Rice falls between four pairs of rollers, and its channel is open at the left and right. Design the piece that closes one side and strips rice off the rollers; one is needed on each side, 1,000 a year.

Origin: mid-channel at the height of the lowest axis, x outward, z up. Roller axes and diameters: (30, 0) 62; (27, 50) 36; (34, 91.2) 44; (38, 136.2) 44. Rollers are 41 mm long. Flat plates stand in front and behind and must be kept 42 mm apart by this piece. Two 12 mm studs run through at (76, 27) and (76, 97). The hopper's spout ends at z 159.5.

It is pulled off by hand after each service and washed at up to 60 °C. It touches food and may brush a turning roller at up to 60 rpm.

This piece is a spacer, a wall and a scraper in one, so I mill it from a 42 mm thick HDPE block. HDPE suits food, does not hold sticky rice well, and does no harm if it brushes a roller.

Its inner edge follows the four rollers with 1 mm of gap. Between them it runs in to cusps that end 10 mm outside the roller axes. They are still about 4 mm thick there, so they do not break when handled. The smallest hollow has a 19 mm radius, easy for a normal cutter.

The lower stud gets a 12.2 mm hole and fixes the position. The upper one gets a slot that gives 1 mm each way, because 70 mm of HDPE grows about 0.4 mm from 20 to 60 °C. The 42 mm thickness leaves the rollers 0.5 mm at each end. The section is the same right through, so turned over it fits the other side.

CAD program (OpenSCAD, mm):

```openscad
// Slips over two guide studs and keeps the roller plates apart. It closes the channel's side, and its cusps strip the rollers.
// Lies flat: y is the height, with the lowest roller axis at y = 188, and z runs through the thickness.

$fn = 192;
eps = 0.01;

GUIDE_STUDS = [for (x = [-76, 76]) for (z = [215, 285]) [x, z]];
ROLLER_L = 41;
ROLLER_PLAY = 0.5;
CHANNEL = ROLLER_L + 2 * ROLLER_PLAY;  // between the roller plates: the length of a portion
GUIDE_X = 86;
GUIDE_Z = [169, 347];
FORM_X = 30;
FORM_Z = 188;
FORM_D = 62;
GROWTH = 1;
FEED_LARGE = 44;  // diameter
FEED_SMALL = 36;
FEED_TEETH = [26, 34];  // module 1; low and middle row
IDLER_TEETH = 25;

function heading(a, b) = atan2(b[1] - a[1], b[0] - a[0]);
function leg(hypotenuse, side) = sqrt(hypotenuse ^ 2 - side ^ 2);

LOW_MESH = (FEED_TEETH[0] + IDLER_TEETH) / 2;
MID_MESH = (FEED_TEETH[1] + IDLER_TEETH) / 2;
LOW_ROW = [27, FORM_Z + 50];
INNER_IDLER = [IDLER_TEETH / 2, LOW_ROW[1] + leg(LOW_MESH, LOW_ROW[0] - IDLER_TEETH / 2)];
MID_ROW = [34, INNER_IDLER[1] + leg(MID_MESH, 34 - INNER_IDLER[0])];
TOP_ROW = [38, MID_ROW[1] + 45];

STUD_HOLE = 12.2;
ROWS = [[[FORM_X, FORM_Z], FORM_D], [LOW_ROW, FEED_SMALL], [MID_ROW, FEED_LARGE], [TOP_ROW, FEED_LARGE]];
SCRAPER_GAP = 1;  // off the rollers
SCRAPER_OUT = 10;  // the cusps end that far outside the rollers' axes
CORNER_R = 8;

function arc(centre, r, from, to, steps = 48) =
    [for (i = [0:steps]) let (a = from + (to - from) * i / steps) centre + r * [cos(a), sin(a)]];

// A slot that points at one place, which stays put as the piece grows.
module radial_slot(p, about, width) {
    translate(p)
        rotate(heading(about, p))
            hull()
                for (x = [-GROWTH, GROWTH])
                    translate([x, 0])
                        circle(d = width);
}

module side_guide() {
    foot = FORM_Z + 8;
    top = GUIDE_Z[1];
    cusps = concat(
        [for (row = ROWS) [row[0][0] + SCRAPER_OUT, max(row[0][1], foot)]],
        [[TOP_ROW[0] + SCRAPER_OUT + 3, top]]
    );
    low = GUIDE_STUDS[2];
    high = GUIDE_STUDS[3];

    linear_extrude(height = CHANNEL)
        difference() {
            polygon(concat(
                arc([GUIDE_X - CORNER_R, top - CORNER_R], CORNER_R, 90, 0),
                arc([GUIDE_X - CORNER_R, foot + CORNER_R], CORNER_R, 0, -90),
                cusps
            ));
            for (row = ROWS)
                translate(row[0])
                    circle(d = row[1] + 2 * SCRAPER_GAP);
            translate(low)
                circle(d = STUD_HOLE);
            radial_slot(high, low, STUD_HOLE);
        }
}

side_guide();
```
